Two of these jaws, hinged together, close round a pipe joint and pull its two ferrules onto a gasket. Measured from the joint's middle plane, each ferrule's rim is 91 mm across and ends 3.65 mm out; its back then slopes away at 20° down to a 76.1 mm neck. One side of the clamp is joined by a link 8 mm thick and 14 wide with pins 20 mm apart. The other has an M8 swing bolt with an 8 mm thick eye, its pin 10 mm from the split, and a nut with a 15.5 mm skirt. All pins are 6 mm rivets with an 18 mm grip. At 10 bar the joint pushes apart with 5.5 kN. An eased nut must not slip off by itself. One manifold takes ten jaws, 4000 a year.

One shape serves as both jaws: each has a fork at either end, and turning one over makes the pair. At 4000 a year that favours one investment casting in 304, with the groove open along the pull.

The V groove has the ferrules' 20° flanks. Its root, at 47 mm radius, stays 1.5 mm off the rims, so the flanks do the work. Each jaw stops 2 mm short of the split, which leaves 4 mm to tighten into. With both flanks loaded, the ring tension against the pressure is only 5.5 × tan 20°/π = 0.64 kN, before friction and gasket load.

The rivets set the 18 mm width. An 8.4 mm slot clears link and bolt eye and leaves cheeks of 4.8 mm. The pins stand 60.5 mm to either side of the pipe's axis, outside the 52.5 mm back. Toes 2.5 mm high on the fork's tips hold the nut until it is backed off past them.

The part in CadQuery (millimetres):

```python
"""Jaw 76. Both jaws of a hinged clamp are alike: the webbed fork takes the link, the other the swing bolt, whose nut its toes keep from sliding off."""

from math import cos, radians, sin, tan
import cadquery as cq

OD, FACE = 76.1, 91  # ferrule
RIM = 2.85
BEVEL = 20
GAP = 1.6
SPLIT, CLAMP_BACK, ROOT_PLAY = 2, 7, 1.5
LUG = 8
PIN_UP = 10
PIN_D = 6
FORK = 8.4
TOE_AT, TOE_W, TOE_H = 7, 3.5, 2.5  # on the fork's tips

grip, width = RIM + GAP / 2, 18  # half grip, width

# Root of the groove, back of the ring, and where the bolt stands.
root = FACE / 2 + ROOT_PLAY
back = FACE / 2 + CLAMP_BACK
pin = back + LUG
end, toe, top = pin + LUG, pin + TOE_AT, 2 * PIN_UP - SPLIT

# Half a clamp, whose V groove rides on the bevels of two ferrules.
mouth = OD / 2 + 2.5
flank = [(r, grip + (FACE / 2 - r) * tan(radians(BEVEL))) for r in (root, mouth)]
side = [*flank, (mouth, width / 2), (back, width / 2)]
ring = (
    cq.Workplane("XZ")
    .polyline(side + [(r, -z) for r, z in reversed(side)])
    .close()
    .revolve(360, (0, 0, 0), (0, 1, 0))
    .edges(cq.selectors.RadiusNthSelector(1))
    .fillet(0.8)
    .edges(cq.selectors.RadiusNthSelector(-1))
    .fillet(2)
    .cut(cq.Workplane("XY").box(3 * end, 3 * end, 2 * width).translate((0, SPLIT - 1.5 * end, 0)))
)

cheeks = (
    cq.Workplane("XY", origin=(0, 0, -width / 2))
    .polyline([
        (-end, SPLIT), (toe + TOE_W, SPLIT), (toe + TOE_W, top + TOE_H), (toe, top + TOE_H), (toe, top), (0, top),
        ((back - 2) * cos(radians(135)), (back - 2) * sin(radians(135))), (-end, top - 2),
    ])
    .close()
    .extrude(width)
    .edges(cq.selectors.NearestToPointSelector((-end, top - 2, 0)))
    .fillet(4)
    .edges(cq.selectors.NearestToPointSelector((toe + TOE_W, top + TOE_H, 0)))
    .fillet(2)
    .cut(cq.Workplane("XY").circle(root + 1).extrude(width, both=True))
    .cut(cq.Workplane("XY").box(3 * end, 3 * end, FORK))
)

pins = (
    cq.Workplane("XY")
    .pushPoints([(-pin, PIN_UP), (pin, PIN_UP)])
    .circle(PIN_D / 2 + 0.1)
    .extrude(width, both=True)
)

result = cheeks.union(ring).cut(pins)
```
